This lengthwise member of a litter-collecting raft lies on its floats' pin heads and carries two cross beams, each 100 mm wide, welded across its top 100 mm above those heads and centred 1,825 mm either side of its middle. It has 73 mm of width between the floats and the raft's edge, spans 1,930 mm between the two middle heads with up to 4,000 N midway, and lives outdoors in fresh water. A 6 mm control cable enters its inboard side at half height, 365 mm from the middle, and rises into the beam at one end; the same piece serves both sides of the raft, turned end for end, and 15 are needed a year.

The height between pin heads and beams is given, so I take standard rectangular tube, 100 high and 60 wide, which leaves 13 mm beside the floats. With a 2.5 mm wall its section modulus is about 21,000 mm³. The worst load gives 4,000 × 1,930 / 4 = 1,930 N m, or 92 MPa, well below the yield of S235.

It is sawn to 3,750 mm, flush with the beams' outer edges, then drilled and hot-dip galvanised with the frame, since zinc must reach the inside too.

The cable hole is 12 mm, enough for a rubber grommet round the cable. It sits at half height, where bending stress is lowest. The top wall has a 12 mm hole under each beam, not just one. That way the rail fits either side of the raft.

The model, in build123d:

```python
"""Rail."""

from build123d import *

UP = (Align.CENTER, Align.CENTER, Align.MIN)
TUBE_H, TUBE_W, TUBE_R = 100, 60, 5
TUBE_WALL = 2.5
BOW, STERN = 1900, -1850
RAIL_L = BOW - STERN
GROMMET_HOLE = 12
RAIL_HOLE_X = 365
CROSSING_X = (RAIL_L - TUBE_H) / 2


def tube(w, h, wall, radius, length):
    """A rectangular tube along x."""
    with BuildPart() as part:
        with BuildSketch(Plane.YZ):
            RectangleRounded(w, h, radius)
            RectangleRounded(w - 2 * wall, h - 2 * wall, radius - wall, mode=Mode.SUBTRACT)
        extrude(amount=length / 2, both=True)
    return part.part


with BuildPart() as rail:
    add(tube(TUBE_W, TUBE_H, TUBE_WALL, TUBE_R, RAIL_L))
    with BuildSketch(Plane.XZ):
        with Locations((RAIL_HOLE_X, 0)):
            Circle(GROMMET_HOLE / 2)
    extrude(amount=TUBE_W, mode=Mode.SUBTRACT)
    with GridLocations(2 * CROSSING_X, 0, 2, 1):
        Cylinder(GROMMET_HOLE / 2, TUBE_H, align=UP, mode=Mode.SUBTRACT)

result = rail.part
```
